When the reflex mirror comes level, it has to free the latch of the shutter's first curtain. This lever links the two, on the outside of the mirror box. The datum is its pivot, a post of 2.9 mm with a shoulder 1.1 mm long.

The mirror's edge lifts a pressed-in pin of 1.5 mm, which passes through a 2 mm wide slot in the box wall. The pin starts 6.4 mm in front of the pivot and 2.45 mm below it, and rises 2.7 mm. The latch is 1 mm thick. With the shutter cocked, its front edge stands 0.8 mm in front of the pivot, at heights from 3.3 to 4.3 mm above it, and must be pushed 0.8 mm to the rear, late in the lift. That takes 1 N at most.

We need 17,000 a year.

The pin reaches through the wall and the latch lies beside it, so a flat lever with two arms does the job. It is stamped from 1 mm steel DC01, which leaves 0.1 mm of end play under the post's head, and blackened.

The pin's arm is 6.9 mm long and the tip's arm 4.0 mm. A lift of 2.7 mm turns the lever about 23 degrees and moves the tip 1.5 mm. The round tip, 1.7 mm across, starts 0.2 mm short of the cocked latch, so that the latch can drop in fully. It has given the 0.8 mm push when the pin is 1.9 mm up, and the rest of the lift carries the latch 0.5 mm further, as a margin.

With 1 N at the tip, the pin sees 4.0/6.9 = 0.6 N, and bending stays below 5 MPa. Size therefore follows from the holes: the eye is 4.6 mm round a 2.95 mm reamed bore, and the pin's end 3.2 mm, which leaves more than 0.8 mm of wall round each. The pin's hole is reamed 0.01 mm under size for the press fit.

The part in FreeCAD (millimetres):

```python
"""Trip lever. The mirror carrier lifts its pin, and its tip frees the first latch as the mirror comes level.

x runs to the rear and y up; the pivot lies at TRIP, not at the origin."""

from math import acos, atan2, cos, degrees, dist, radians, sin
import FreeCAD as App
import Part
from FreeCAD import Vector


def polar(r, angle, at=(0, 0)):
    return Vector(at[0] + r * cos(radians(angle)), at[1] + r * sin(radians(angle)), 0)


def heading(a, b):
    return degrees(atan2(b[1] - a[1], b[0] - a[0]))


SHAFT = 3
PLAY = 0.05
TRIP = (9, 55.6)
TRIP_PIN = (2.6, 53.15)
TRIP_TIP = (7.1, 59.1)


def arm(a, d_a, b, d_b):
    """Two round ends and the web between them."""
    way, lean = heading(a, b), degrees(acos((d_a - d_b) / 2 / dist(a, b)))
    a_left, a_right = polar(d_a / 2, way + lean, a), polar(d_a / 2, way - lean, a)
    b_left, b_right = polar(d_b / 2, way + lean, b), polar(d_b / 2, way - lean, b)
    outline = Part.Wire([
        Part.Arc(a_left, polar(d_a / 2, way + 180, a), a_right).toShape(),
        Part.LineSegment(a_right, b_right).toShape(),
        Part.Arc(b_right, polar(d_b / 2, way, b), b_left).toShape(),
        Part.LineSegment(b_left, a_left).toShape(),
    ])
    return Part.Face(outline).extrude(Vector(0, 0, 1))


def hole(at, d):
    return Part.makeCylinder(d / 2, 3, Vector(at[0], at[1], -1))


lever = arm(TRIP, 4.6, TRIP_PIN, 3.2).fuse(arm(TRIP, 2.4, TRIP_TIP, 1.7)).removeSplitter()

# A hole reamed for a dowel pin to be pressed into.
lever = lever.cut(hole(TRIP_PIN, 1.5 - 0.01))
lever = lever.cut(hole(TRIP, SHAFT - PLAY))

result = lever
Part.show(result)
```
